Joins a mower's cutting disc, and the free-turning skid plate below it, to the motor shaft. Heights are measured down from the shaft's shoulder.
- Shaft: 10 mm, stepped to 8 mm at 0; ends at 16 with an M4 thread in its end. A flat 0.5 mm deep runs from 4 to 12.
- Disc: upper face at 19, centre hole 17.2 mm, three 4.5 mm screw holes on a 38 mm circle.
- Skid plate's ball bearing: 12 × 28 × 8 mm, from 30 to 38.
- A fixed shroud with a 23.6 mm bore surrounds the top 4.5 mm.
- Speed 2,300 rpm; torque 0.3 N·m at most; 80 N upward on the skid plate, 93 mm off the axis.
- The disc must not drop if a screw loosens.
- Wet grass. 20,000 a year.

Everything here must run true to one axis, so the hub is turned from aluminium bar, which cuts fast and does not rust in wet grass.

Two fastenings share the work. An M4 bolt from below, through a 4.5 mm hole, pulls the hub up against the shaft's shoulder and keeps the disc from dropping. An M5 set screw on the flat, 8 mm below the shoulder, takes the torque; should the bolt loosen, it catches on the flat's closed end. The 8 mm bore ends 2 mm past the shaft, so that the shoulder always seats first.

The boss is 22 mm across, which leaves 0.8 mm to the shroud. A 50 mm flange, 5 mm thick, takes three M4 screws, and a 17 mm spigot centres the disc.

A 12 mm stub, 8 mm long, carries the bearing against a step. The offset load bends it with 80 × 93 = 7.4 N·m, or 45 N/mm² beside the bolt hole. This load stands still while the hub turns, so the bending reverses at every turn, and what counts is not the yield of 6061-T6, about 275 N/mm², but its fatigue strength, about 95 N/mm². The corner at the step raises the stress by about half, to 68 N/mm², which leaves a factor of 1.4. That corner is drawn sharp; it must be turned with a radius of 0.2 to 0.3 mm, which the bearing's rounded edge clears.

The part in CadQuery (millimetres):

```python
"""Disc hub. A bolt through it draws it up against the shaft's shoulder; the set screw on the flat takes the torque, and catches the hub should the bolt loosen.

z points up, and the shaft's shoulder lies at z = 76 (HUB_TOP): a height in the brief is 76 - z.
"""

import cadquery as cq

HUB_Z = 57
HUB_SCREW_R = 19
HUB_FLANGE_D, HUB_FLANGE_H, HUB_D, HUB_TOP, HUB_STUB_Z, HUB_SEAT_Z, HUB_BORE_Z, SET_SCREW_Z = 50, 5, 22, 76, 38, 46, 60, 68
HUB_BOLT_CLEAR = 4.5
CUT_SEAT_D = 8


def hub_outline():
    """(r, z) from the stub's end up to the top."""
    return [
        (5.5, HUB_STUB_Z),
        (6, HUB_STUB_Z + 0.5),
        (6, HUB_SEAT_Z),
        (7.9, HUB_SEAT_Z),
        (7.9, HUB_Z - 4),
        (8.5, HUB_Z - 3.4),
        (8.5, HUB_Z),
        (HUB_FLANGE_D / 2, HUB_Z),
        (HUB_FLANGE_D / 2, HUB_Z + HUB_FLANGE_H),
        (HUB_D / 2, HUB_Z + HUB_FLANGE_H),
        (HUB_D / 2, HUB_TOP - 0.5),
        (HUB_D / 2 - 0.5, HUB_TOP),
    ]


bolt, bore = HUB_BOLT_CLEAR / 2, CUT_SEAT_D / 2
hub = (
    cq.Workplane("XZ")
    .polyline([(bolt, HUB_STUB_Z), *hub_outline(), (bore, HUB_TOP), (bore, HUB_BORE_Z - 2), (bolt, HUB_BORE_Z - 3)])
    .close()
    .revolve(360, (0, 0), (0, 1))
)

screws = (
    cq.Workplane("XY", origin=(0, 0, HUB_Z))
    .polarArray(HUB_SCREW_R, 0, 360, 3)
    .circle(4 / 2)
    .extrude(HUB_TOP - HUB_Z)
)
set_screw = cq.Workplane("XZ", origin=(0, 0, SET_SCREW_Z)).circle(2.5).extrude(HUB_D)

result = hub.cut(screws).cut(set_screw)
```
